A folding drone carries its left front motor on this arm. Datum: hinge axis and the arm's seat; x runs along the arm, y to its left, z up, in mm.

- It turns 116° on a 4.4 mm sleeve, on a seat ring 14.4 across and 11.8 inside. Within the ring, a collar 6.4 across stands round the sleeve, 0.8 above the seat. A spring holds it down with 43 N through a 9.6 mm cam with two lobes 1.2 high. The cam's resting places must lie 4° past each stop.
- Stops touch its right side at x 8 to 12 (open, cut off at the body's skin) and its left side at x 26 to 34 (folded).
- The body's roof is 13.5 above the seat. It covers the first 13 mm of the open arm and, when folded, the left side to x = 37. Over the hinge, the cam's pocket hangs from it down to 11.7.
- Motor axis at x = 111: 18.5 diameter, four M2 threads on a 9 mm circle, 2.6 deep. It needs cooling air.
- Three 1 mm wires, two of 0.6 and one of 0.8 run inside the arm and out through the hinge.
- A cover closes it from below, on 1.7 mm thread-forming screws at x = 18, 56 and 96 and on two of the motor's screws; a cap fits over the motor, with one more 1.7 mm screw from above at x = 96.
- The cover carries a lamp board, 16 x 6.4 x 0.8, at x = 72 with its top 4.4 above the seat. The arm holds it down.
- Thrust 2.6 N up. 60,000 a year.

Stiffness matters more than strength here: 2.6 N at 111 mm is only 0.29 N m, but the rotor should not nod. Glass-filled nylon, PA6-GF30, in a channel 16.4 x 14 mm with 1.3 mm walls bends about 0.2 mm. The channel is open below, so one mould core forms it and the wires are laid in from there.

The root is only 11.5 mm high, because the cam's pocket comes down to 11.7 and the roof to 13.5. It steps up to full height along a diagonal from x = 22 on the right to 43 on the left, beyond the roof's reach when folded.

The 14.8 mm barrel has a cup for the cam, with notches 4° past both stops. Thick cheeks and a cross rib stiffen the root near the open stop.

At the far end a 22 mm pod surrounds the motor with 0.5 mm of room. Its floor is 1.4 mm thick, so M2 x 4 screws enter the motor by 2.6 mm. The two nearer the hinge also pass through 1 mm of the cover, and are M2 x 5. A window in its outer side lets air out.

The model, in CadQuery:

```python
"""Front arm left."""

import math
import cadquery as cq

ARM_WALL = 1.3
DRAFT = 0.6
PILOT = 1.35
BOSS = 3.8
FRONT = dict(length=111, open=-30.5, fold=116, root=6.6, half=8.2, edge=1.2, screws=(18, 56, 96))
ARM_H, ROOT_H, STEP, TAPER_END = 14, 11.5, (22, 43), 50
ROOT_END = 11.5
ROOT_WALL = 3
BARREL, POD, POD_H, POD_RECESS, POD_FLOOR, POD_WINDOW = 14.8, 22, 15, 2.8, 4.2, (5, 8.8, 50)
CAP_SCREW = 15
LAMP_BACK = 39
LAMP_BOARD = (16, 6.4, 0.8)
LAMP_Z = 3.6
SLEEVE = 4.4
COLLAR = (6.4, 0.8)
PASSAGE = 2.8
TRACK = 5.2
TROUGH = 11.8
CAM_D = 9.6
LOBE = 1.2
LOBE_TIP = 1
PRELOAD = 4
MOTOR_D = 18.5
MOTOR_PCD = 9


def rect(x0, x1, y0, y1):
    return [(x0, y0), (x1, y0), (x1, y1), (x0, y1)]


def centred(w, h, x=0, y=0):
    return rect(x - w / 2, x + w / 2, y - h / 2, y + h / 2)


def sector(a, b, r, x=0):
    angles = [math.radians(a + (b - a) * k / 3) for k in range(4)]
    return [(x, 0), *((x + r * math.cos(t), r * math.sin(t)) for t in angles)]


def inset(points, d):
    """The polygon moved inward by d, with mitred corners."""
    way = math.copysign(1, sum(a[0] * b[1] - a[1] * b[0] for a, b in zip(points, points[1:] + points[:1])))
    out = []
    for a, b, c in zip(points[-1:] + points[:-1], points, points[1:] + points[:1]):
        m, n = (cq.Vector(p[1] - q[1], q[0] - p[0]).normalized() * way for p, q in ((a, b), (b, c)))
        out.append((cq.Vector(*b) + (m + n) * (d / (1 + m.dot(n)))).toTuple()[:2])
    return out


def pad(points, z0, z1, draft=DRAFT):
    """Extrudes the outline from z0 to z1; it narrows by the draft on the way."""
    d = abs(z1 - z0) * math.tan(math.radians(draft))
    return (
        cq.Workplane("XY", origin=(0, 0, z0))
        .polyline(points).close()
        .workplane(offset=z1 - z0)
        .polyline(inset(points, d)).close()
        .loft(ruled=True)
    )


def rounds(x, d, z0, z1, draft=DRAFT):
    """A boss or cored hole, d across at z0 and narrowing by the draft toward z1."""
    h = abs(z1 - z0)
    tip = d / 2 - h * math.tan(math.radians(draft))
    return cq.Workplane(obj=cq.Solid.makeCone(d / 2, tip, h, cq.Vector(x, 0, z0), cq.Vector(0, 0, z1 - z0)))


def holes(x, d, z0, z1):
    return cq.Workplane("XY", origin=(x, 0, z0)).circle(d / 2).extrude(z1 - z0)


def pilots(x, mouth, end, d=PILOT):
    """Cored hole for a thread-forming screw, d across 2 mm in from the mouth."""
    return rounds(x, d + 4 * math.tan(math.radians(DRAFT)), mouth, end)


def half_width(arm, u):
    return arm["root"] + (arm["half"] - arm["root"]) * min(u / TAPER_END, 1)


def arm_plan(arm, d, start, end):
    half = [(u, half_width(arm, u) - d) for u in (start, TAPER_END, end)]
    return [(u, -v) for u, v in half] + half[::-1]


def arm_form(arm, d, start):
    """The arm's beam, d inside its skin: a chamfered bar that steps down along a diagonal toward its root."""
    e, end = arm["edge"], arm["length"] - 3
    sections = [
        cq.Wire.makePolygon([cq.Vector(x, y, z) for x, y in arm_plan(arm, d + k, start + k * 0.5, end)], close=True)
        for k, z in ((0, 0), (0.2, ARM_H - e - d * 0.42), (0.2 + e - d * 0.58, ARM_H - d))
    ]
    beam = cq.Workplane(obj=cq.Solid.makeLoft(sections, True))
    a, b = cq.Vector(STEP[0], -arm["half"], 0), cq.Vector(STEP[1], arm["half"], 0)
    ramp = cq.Plane(origin=a, xDir=(b - a).cross(cq.Vector(0, 0, 1)), normal=a - b)
    step = (
        cq.Workplane(ramp)
        .polyline([(-60, ROOT_H - d), (d * 0.4, ROOT_H - d), (3.5 + d * 0.4, ARM_H + 0.5 - d), (3.5, 20), (-60, 20)])
        .close()
        .extrude(80, both=True)
    )
    return beam.cut(step)


def lobe(z, deep):
    return [(-LOBE_TIP / 2, z - deep), (LOBE_TIP / 2, z - deep), (LOBE_TIP / 2 + deep, z), (-LOBE_TIP / 2 - deep, z)]


def wire_way(arm):
    return rect(arm["length"] - POD / 2 - 1.4, arm["length"] - 8, -2.2, 2.2)


def cam_notches(arm):
    bars = cq.Workplane("XY")
    for heading in (arm["open"] - PRELOAD, arm["open"] + arm["fold"] + PRELOAD):
        bar = cq.Workplane("YZ").polyline(lobe(TRACK + 0.5, LOBE + 0.5)).close().extrude(6, both=True)
        bars = bars.add(bar.rotate((0, 0, 0), (0, 0, 1), 90 - heading))
    ring = cq.Workplane("XY").circle(CAM_D / 2 + 0.1).circle(SLEEVE / 2 + 0.9).extrude(ROOT_H)
    return ring.intersect(bars.combine())


def arm_body(arm):
    length = arm["length"]
    body = arm_form(arm, 0, 0).union(rounds(0, BARREL, 0, ROOT_H)).union(rounds(length, POD, 0, POD_H))
    pod_core = cq.Solid.makeCone(POD / 2 - 0.35, POD / 2 - 0.1, 20, cq.Vector(length, 0, POD_RECESS))
    body = body.cut(arm_form(arm, ARM_WALL, ROOT_END).cut(cq.Workplane(obj=pod_core)))

    # Root: two thick cheeks and a cross rib take the open stop's thrust
    gap = arm["root"] - ROOT_WALL
    for start, end, top in ((3, 7, PASSAGE), (6.3, ROOT_END - 1.8, ROOT_H - ARM_WALL), (7, ROOT_END + 1, PASSAGE + 1.8)):
        body = body.cut(pad(rect(start, end, -gap, gap), 0, top))

    # Barrel: cup for the cam with its notches, and under it the wires' passage between the hub and the thrust ring
    body = (
        body.cut(rounds(0, CAM_D + 0.2, TRACK, ROOT_H, -DRAFT))
        .cut(cam_notches(arm))
        .cut(rounds(0, TROUGH + 0.2, 0, PASSAGE))
        .union(rounds(0, COLLAR[0], PASSAGE, COLLAR[1] + 0.2))
        .cut(holes(0, SLEEVE + 0.15, 0, TRACK))
    )

    # Pod: the motor's well, its air window, and the recess for the cover
    motor_screws = (
        cq.Workplane("XY", origin=(length, 0, 0))
        .polarArray(MOTOR_PCD / 2, 45, 360, 4)
        .circle(1.1)
        .extrude(POD_FLOOR)
    )
    body = (
        body.cut(rounds(length, MOTOR_D + 1, POD_FLOOR, POD_H, -DRAFT))
        .cut(rounds(length, POD - 2.6, 0, POD_RECESS))
        .cut(pad(sector(-POD_WINDOW[2], POD_WINDOW[2], 14, length), POD_WINDOW[0], POD_H + 1, -DRAFT))
        .cut(pad(wire_way(arm), POD_FLOOR, POD_H + 1, -DRAFT))
        .cut(motor_screws)
        .cut(holes(length, 4.2, 0, POD_FLOOR))
    )

    # Bosses for cover and cap, and the rib that holds the lamp board down
    def roof(u):
        return (ROOT_H if u < STEP[0] else ARM_H) - ARM_WALL + 0.2

    for u in arm["screws"]:
        body = body.union(rounds(u, BOSS - 0.4, 2.5, roof(u), -DRAFT))
        body = body.cut(pilots(u, 2.5, 7.6 if u == length - CAP_SCREW else roof(u) - 0.3))
    body = body.cut(pilots(length - CAP_SCREW, ARM_H, 9.3))
    return body.union(pad(centred(4, 1.1, length - LAMP_BACK, 0), LAMP_Z + LAMP_BOARD[2] + 0.05, roof(length), -DRAFT))


result = arm_body(FRONT)
```
